A spraying drone's frame is two flat plates with 50 mm between their inner faces. This part shuts the gap along the 360 mm nose edge against spray and dust, and ties the plates together so that they bend as one. At 2.5 g it carries up to 736 N of shear from one plate to the other.

Measured from the middle of its outer face, both plates have 4.5 mm holes at 0 and ±130 mm along the edge, 8 mm inward. Sealing pieces meet its inner side 153 to 155.5 mm from the middle. Its joints with them and with both plates are bedded in polyurethane sealant. A camera sits on the outer face at the centre, with M3 threads at ±13 mm and a 3 mm lead between them. Cable bundles leave at ±60 mm through grommets that need 14 mm holes in a 2 mm wall. The upper plate goes on last, when the inside can't be reached. We need 100 a year.

The part needs a wall between the plates and a flat landing on each, which is a channel. A standard 6063 section, 50 mm high with 15 mm flanges and 2 mm walls, only has to be sawn and drilled, with no tool to pay for.

At 340 mm it reaches 14.5 mm past the sealing pieces at both ends and stays inside the plates' edge. Shear is no problem: at a 14 mm grommet hole, 736 N over 36 × 2 mm is about 10 MPa.

Since nobody can hold a nut once the plates are on, each flange has three 5.4 mm holes for M4 clinch nuts, 8 mm from the back. The back has an 8 mm hole for the camera's lead, 3.4 mm screw holes at ±13 mm, and the two 14 mm grommet holes at ±60 mm. The 2 mm wall is what those grommets grip.

CAD program (CadQuery, mm):

```python
"""Nose closure."""

import cadquery as cq

SIDES = (1, -1)
CLEAR = {3: 3.4, 4: 4.5, 5: 5.5, 6: 6.6, 8: 9}
FRAME_GAP = 50
CLOSURE_T, CLOSURE_FLANGE, CLOSURE_SCREW, CLOSURE_PITCH = 2, 15, 8, 130  # channels, screwed to both plates as their shear webs
CLINCH_HOLE = {4: 5.4, 5: 6.4, 8: 10.5}
END_CLOSURE_L = 340
CLOSURE_STATIONS = (-CLOSURE_PITCH, 0, CLOSURE_PITCH)
SMALL_GROMMET = (10, 14, 17.5)
CAMERA_SCREW, NOSE_GROMMET_X = 13, 60

NOSE_HOLES = [(0, 8)] + [(s * x, d) for s in SIDES for x, d in ((CAMERA_SCREW, CLEAR[3]), (NOSE_GROMMET_X, SMALL_GROMMET[1]))]
length = END_CLOSURE_L
holes = NOSE_HOLES

part = (
    cq.Workplane("XY")
    .box(length, FRAME_GAP, CLOSURE_FLANGE, centered=(True, True, False))
    .cut(
        cq.Workplane("XY", origin=(0, 0, CLOSURE_T))
        .box(length, FRAME_GAP - 2 * CLOSURE_T, CLOSURE_FLANGE, centered=(True, True, False))
    )
    .cut(
        cq.Workplane("XZ")
        .pushPoints([(x, CLOSURE_SCREW) for x in CLOSURE_STATIONS])
        .circle(CLINCH_HOLE[4] / 2)
        .extrude(FRAME_GAP, both=True)
    )
)
for x, d in holes:
    part = part.cut(cq.Workplane("XY").center(x, 0).circle(d / 2).extrude(CLOSURE_T))

result = part
```
